A crane's fly jib consists of a fixed outer member and an inner tube that slides 700 mm out of it; design the outer one. Take the jib's pivot pin as datum. The pin runs in a cross boss just under 50 mm in diameter. The inner tube is 100 mm wide and 120 mm high, its axis 32 mm below the pin, with wear pads 9.5 mm thick above and below and 7.2 mm at the sides. When it is drawn in, its tail pads stand 130 mm out, the hanger of a stowing socket starts 1,280 mm out on one side, and its head plates start 1,390 mm out. The mouth pads' M8 bolts sit 1,195 and 1,245 mm out, top and bottom; an M16 setting screw, threaded in a 6 mm plate welded on outside, enters each side 1,236 mm out and 4 mm below the pin. A rim 12 mm thick, standing 8 mm proud, is welded round the mouth. A slope sensor needs two M5 threads on one side, 536 and 584 mm out and 67 mm below. The tip lifts 0.3 t up to 2.18 m out, and a cylinder props the jib 1.08 m out. Build 200 a year.

The sliding tube settles the bore: 100 + 2 × 7.2 and 120 + 2 × 9.5 mm, plus a little play, makes 115 × 140 mm. With 5 mm walls that is a 125 × 150 mm section in S355.

Strength follows easily. At the prop, 2.94 kN × 1.1 m = 3.2 kN m acts on 113 cm³, about 29 MPa. The wall is there to carry welded lugs and threads. Fully out, the inner tube's tail pads stand 0.83 m from the pin, so it presses on the mouth pads with 2.94 × (2.18 − 0.83) / (1.22 − 0.83) = 10 kN; the welded rim stiffens the mouth against spreading.

The tube runs from 45 mm behind the pin to 1,274 mm ahead, which stops it 6 mm short of the socket's hanger on the inner tube, so it can't grow longer. The pivot hole is 50 mm, 32 mm above the tube's axis, so the boss slides through both walls and is welded in.

The rest is drilling: M8 threads for the mouth pads, 17.5 mm clearance for the side setting screws, and two M5 threads for the sensor. Sawn stock needs no seam of my own along the slide. It must be ordered with the mill's inside weld bead removed, though, as the pads have only 0.6 mm of play across and 1 mm in height. The section's size may also vary by about 1%, so the pads are faced to suit the measured bore.

CAD program (CadQuery, mm):

```python
"""Jib tube.

x runs outward from the pivot pin, y along the pin, and z up from the tube's axis, which lies 32 mm below the pin.
JIB_AXIS, JIB_SCREW and JIB_SENSOR give heights from the pin.
"""

import cadquery as cq

BOSS_D = 50
CLEAR = {5: 5.5, 6: 6.6, 8: 9, 10: 11, 12: 13.5, 16: 17.5, 20: 22}  # clearance holes
TILT_SCREWS = [(-24, 0), (24, 0)]
JIB = (125, 150, 5)
JIB_AXIS = -32
JIB_X = (-45, 1274)
JIB_SCREW = (1236, -4)
JIB_PAD_BOLTS = (1195, 1245)
JIB_SENSOR = (560, -67)


def box_section(size, x):
    """A length of hollow section along x: width, height and wall, with corners of twice the wall."""
    w, h, wall = size
    start = cq.Workplane("YZ", origin=(x[0], 0, 0))
    outer = start.rect(w, h).extrude(x[1] - x[0]).edges("|X").fillet(2 * wall)
    inner = start.rect(w - 2 * wall, h - 2 * wall).extrude(x[1] - x[0]).edges("|X").fillet(wall)
    return outer.cut(inner)


def cross_holes(d, *points, reach=200):
    """Cutters for holes right through the part along y, at (x, z)."""
    return cq.Workplane("XZ").pushPoints(points).circle(d / 2).extrude(reach, both=True)


pad_holes = (
    cq.Workplane("XY")
    .pushPoints([(x, 0) for x in JIB_PAD_BOLTS])
    .circle(8 / 2)
    .extrude(JIB[1], both=True)
)
sensor_holes = (
    cq.Workplane("XZ", origin=(JIB_SENSOR[0], 0, JIB_SENSOR[1] - JIB_AXIS))
    .pushPoints(TILT_SCREWS)
    .circle(5 / 2)
    .extrude(-JIB[0])  # the +y wall only
)

tube = (
    box_section(JIB, JIB_X)
    .cut(cross_holes(BOSS_D, (0, -JIB_AXIS)))
    .cut(cross_holes(CLEAR[16], (JIB_SCREW[0], JIB_SCREW[1] - JIB_AXIS)))
    .cut(pad_holes)
    .cut(sensor_holes)
)

result = tube
```
